A water rocket's nozzle is held by three balls. A sliding collar must lock them when up and free them when pulled 39 mm down. Heights are from its lower face when up.

- Inside it stand a fixed 48 mm tube, up to 19 mm, and above that a fixed 33 mm core.
- The 8 mm balls sit in the core at 65 mm. Locked, they lie flush with the core; to free the nozzle they move out 1.5 mm. Each pushes outward with about 15 N.
- A rubber buffer round the core, its top at 21 mm, ends the stroke.
- A yoke below pulls with 158 N, through four M3 screws on a 54.2 mm circle, midway between front, rear and sides, that enter 10 mm.
- M4 screws in the tube, front and rear at 8 mm, need a driver.
- Two M4 finger grips go left and right.
- Wet; 100 a year.

Balls press and roll on the bore, so the aluminium is hard anodised. The shape is round and is turned from thick 6061 tube.

The locking land is 33.1 mm in bore and ends at 68 mm, 3 mm above the balls' centres. A cone then opens to 36.6 mm at 71 mm. Pulled 7 mm down, the sleeve gives the balls about 1.7 mm, more than the 1.5 they need.

Below the land, a 48.4 mm skirt slides over the fixed tube. Its step is at 60 mm: the buffer's 21 plus the stroke of 39. The step therefore lands on the rubber at full stroke.

The skirt is 60 mm outside, so its 5.8 mm wall has room for the M3 threads, 11 mm deep. Above the balls the wall carries little, and the outside narrows to 42 mm.

Two 10 mm holes at 8 mm let a driver reach the tube's screws. M4 threads at 46 mm take the grips.

CAD program (OpenSCAD, mm):

```openscad
// Sleeve.

$fn = 96;

PITCH = 0.5;      // M3
TAP_DRILL = 2.5;  // M3
LEAD_IN = 0.4;
COLUMN_D = 48;
SPIGOT_SCREW = 8;
FIT = 0.1;
YOKE_PLAY = 0.4;
SLEEVE_D = 60;
SLEEVE_L = 106;
SLEEVE_SKIRT = 60;
SLEEVE_LAND = 68;
SLEEVE_MOUTH = 36.6;
SLEEVE_TOP = 42;
SLEEVE_PCD = 54.2;
SLEEVE_ACCESS = 10;
GRIP_AT = 46;
COUPLING_SPIGOT = 16;
COUPLING_D = 33;
SLEEVE_TAP = 11;
eps = 0.01;

// The outlines (radius, z) of the round piece.
SLEEVE_OUTSIDE = [
    [SLEEVE_D / 2 - LEAD_IN, 0],
    [SLEEVE_D / 2, LEAD_IN],
    [SLEEVE_D / 2, SLEEVE_SKIRT + 4],
    [SLEEVE_TOP / 2, SLEEVE_SKIRT + 4 + (SLEEVE_D - SLEEVE_TOP) / 2],
    [SLEEVE_TOP / 2, SLEEVE_L - 1],
    [SLEEVE_TOP / 2 - 1, SLEEVE_L]
];
SLEEVE_INSIDE = [
    [(COLUMN_D + YOKE_PLAY) / 2, 0],
    [(COLUMN_D + YOKE_PLAY) / 2, SLEEVE_SKIRT],
    [(COUPLING_D + FIT) / 2 + 0.5, SLEEVE_SKIRT],
    [(COUPLING_D + FIT) / 2, SLEEVE_SKIRT + 0.5],
    [(COUPLING_D + FIT) / 2, SLEEVE_LAND],
    [SLEEVE_MOUTH / 2, SLEEVE_LAND + 3],
    [SLEEVE_MOUTH / 2, SLEEVE_L]
];

function reversed(points) = [for (i = [len(points) - 1 : -1 : 0]) points[i]];

// A hole that opens at z = 0 and runs up to the depth.
module drill(d, depth) {
    translate([0, 0, -eps])
        cylinder(d = d, h = depth + eps);
}

module tap(size, depth) {
    drill(size, depth);
    drill(TAP_DRILL, depth + 3 * PITCH);
}

module sleeve() {
    difference() {
        rotate_extrude($fn = 192)
            polygon(concat(SLEEVE_OUTSIDE, reversed(SLEEVE_INSIDE)));

        for (k = [0 : 3])
            rotate([0, 0, 45 + k * 90])
                translate([SLEEVE_PCD / 2, 0, 0])
                    tap(3, SLEEVE_TAP);

        translate([0, SLEEVE_D / 2, COUPLING_SPIGOT - SPIGOT_SCREW])
            rotate([90, 0, 0])
                drill(SLEEVE_ACCESS, SLEEVE_D + eps);

        translate([SLEEVE_D / 2, 0, GRIP_AT])
            rotate([0, -90, 0])
                drill(4, SLEEVE_D + eps);
    }
}

sleeve();
```
